On each side of a pool robot a toothed track runs over a drive pulley and under two rollers, and this guard covers them while letting the owner see a jam. Measured from the pulley's axis and the chassis wall, the rollers, 26.5 mm in radius, lie 68 mm to each side and 10 mm lower; the track occupies 8 to 29 mm from the wall, its lugs reach a radius of 41 mm over the pulley, and they leave 39 mm below the axis at 100 mm out. A side plate 35 mm from the wall sends spigots of 18.5 mm to the pulley and 13.5 mm to the rollers, whose 30 mm posts end 32.5 mm from the wall. The housing's opening has radii of 47.3 and 33.8 mm, and on each side a notch that reaches 104.3 mm out, from 33.2 to 36.3 mm below the axis; at a 178 N stall the slack track lifts, and its 3 mm teeth must not jump. Sun, sand and pool water; 60,000 a year.

Seeing the track asks for a clear plastic, and a slack track striking it for a tough one: polycarbonate, in a UV-stabilised grade because of the sun, moulded between two polished plates and drawn away from the wall.

The outline is three lobes, 47 mm in radius over the pulley and 33.5 mm over the rollers, which leaves 0.3 mm to the housing. The wall is 2.5 mm. Outward the lobes taper, and the face has three holes for the side plate's spigots. With the rollers' posts and the side plate on either side of its face, the guard is trapped and needs no screws.

Over the pulley the wall is thickened inward to a radius of 43 mm. That leaves 2 mm above the lugs, less than the teeth's 3 mm, so a slack track can't climb out of mesh.

The feet end 36 mm below the pulley's axis, where the lugs pass 3 mm under them. Their lips reach 2.5 mm outward, into the housing's notches.

The part in CadQuery (millimetres):

```python
"""Pulley guard, where it sits on the robot: x runs outward from the chassis wall at x = 155, z is up, and the pulley's axis is at y = 0, z = 127."""

from math import acos, atan2, cos, degrees, dist, hypot, radians, sin
import cadquery as cq

DRAFT = 0.6
WALL = 2.5
PLAY = 0.3
AXLE_Z = 41
PULLEY_Z = 127
ROLLER_Y = 68
ROLLER_Z = 117
MODULE = 3
ADDENDUM = 0.8
PULLEY_TEETH = 20
TIP_R = MODULE * (PULLEY_TEETH / 2 + ADDENDUM)
BAND = 2.8
LUG = AXLE_Z - TIP_R - BAND
FLANGE_X = (184.5, 187)
TUB_X = 155
PLATE_X = (190, 205)
LOBE_R, SIDE_LOBE_R, LOBE_FOOT_Z, LOBE_LIP = 47, 33.5, 91, 2.5  # the track's lugs pass under the guard's foot


def polar(r, angle, centre=(0, 0)):
    return centre[0] + r * cos(radians(angle)), centre[1] + r * sin(radians(angle))


def wraps(circles, grow=0):
    """Centre, radius, first angle and sweep of a band on each circle (u, v, r); it leaves those with r < 0 outside."""
    leave = [degrees(atan2(b[1] - a[1], b[0] - a[0]) - acos((a[2] - b[2]) / dist(a[:2], b[:2]))) for a, b in zip(circles, circles[1:] + circles[:1])]
    return [(c[:2], c[2] + grow, leave[k - 1], (leave[k] - leave[k - 1]) % 360 - 360 * (c[2] < 0)) for k, c in enumerate(circles)]


def band(circles, grow, x):
    """The closed outline of a band round the circles, at a place on the x axis."""
    arcs = [[polar(r, first + sweep * t, centre) for t in (0, 0.5, 1)] for centre, r, first, sweep in wraps(circles, grow)]
    start, middle, end = arcs[0]
    outline = cq.Workplane("YZ", origin=(x, 0, 0)).moveTo(*start).threePointArc(middle, end)
    for start, middle, end in arcs[1:]:
        outline = outline.lineTo(*start).threePointArc(middle, end)
    return outline.close().val()


def lobes():
    """The circles that the pulley guard runs round, with a small one in each valley."""
    span, valley = hypot(ROLLER_Y, PULLEY_Z - ROLLER_Z), 4
    a, b = LOBE_R + valley + 0.1, SIDE_LOBE_R + valley + 0.1
    angle = degrees(acos((a * a + span * span - b * b) / (2 * a * span)) - atan2(PULLEY_Z - ROLLER_Z, ROLLER_Y))
    right = [(ROLLER_Y + SIDE_LOBE_R - 8, 58, 8), (ROLLER_Y, ROLLER_Z, SIDE_LOBE_R), (*polar(a, angle, (0, PULLEY_Z)), -valley)]
    return [*right, (0, PULLEY_Z, LOBE_R), *[(-y, z, r) for y, z, r in right[::-1]]]


def guard_body(inset=0):
    start, face = TUB_X + 0.5 - inset, PLATE_X[0] - inset
    levels = [(0, start), (-0.35, 183 - inset / 8), (-1.3, 186.5 - inset * 0.4), (-3.6, 189 - inset * 0.8), (-6.5, face)]
    outlines = [band(lobes(), grow - inset * share, x) for (grow, x), share in zip(levels, (1, 1, 0.8, 0.5, 0.2))]
    return cq.Workplane(obj=cq.Solid.makeLoft(outlines, ruled=True))


def below_guard():
    return (
        cq.Workplane("XZ")
        .polyline([(150, 40), (150, LOBE_FOOT_Z + 0.4), (FLANGE_X[0] + 1, LOBE_FOOT_Z), (FLANGE_X[0] + 1, 80.1), (195, 80), (195, 40)])
        .close()
        .extrude(130, both=True)
    )


def make_pulley_guard():
    side, inner_x = ROLLER_Y + SIDE_LOBE_R, PLATE_X[0] - WALL
    feet = (
        cq.Workplane("YZ", origin=(TUB_X + 0.5, side + (LOBE_LIP - 4) / 2, LOBE_FOOT_Z + (WALL - 1) / 2))
        .rect(LOBE_LIP + 4, WALL + 1)
        .extrude(inner_x - TUB_X - 0.5, taper=DRAFT)
        .mirror("XZ", union=True)
    )
    guard = guard_body().union(feet, clean=False).cut(guard_body(WALL), clean=False)

    # here the wall is nearer to the lugs than the track's teeth are high
    shoe = TIP_R + BAND + LUG + 2
    sector = (
        cq.Workplane("ZY", origin=(inner_x + 1, 0, (PULLEY_Z + 22 + 190) / 2))
        .rect(190 - PULLEY_Z - 22, 100)
        .extrude(inner_x + 1 - TUB_X, taper=DRAFT)
    )
    rib = (
        cq.Workplane("XY", origin=(0, 0, PULLEY_Z))
        .polyline([(TUB_X + 0.5, shoe), (TUB_X + 0.5, LOBE_R), (inner_x + 1, LOBE_R), (inner_x + 1, shoe - PLAY)])
        .close()
        .revolve(360, (0, 0), (1, 0))
        .intersect(guard_body(WALL / 2), clean=False)
        .intersect(sector, clean=False)
    )
    guard = guard.union(rib, clean=False).cut(below_guard(), clean=False)

    pulley_hole = cq.Workplane("YZ", origin=(186, 0, 0)).center(0, PULLEY_Z).circle(19 / 2).extrude(5)
    roller_holes = (
        cq.Workplane("YZ", origin=(186, 0, 0))
        .pushPoints([(ROLLER_Y, ROLLER_Z), (-ROLLER_Y, ROLLER_Z)])
        .circle(13.7 / 2)
        .extrude(5)
    )
    return guard.cut(pulley_hole, clean=False).cut(roller_holes, clean=False)


result = make_pulley_guard()
```
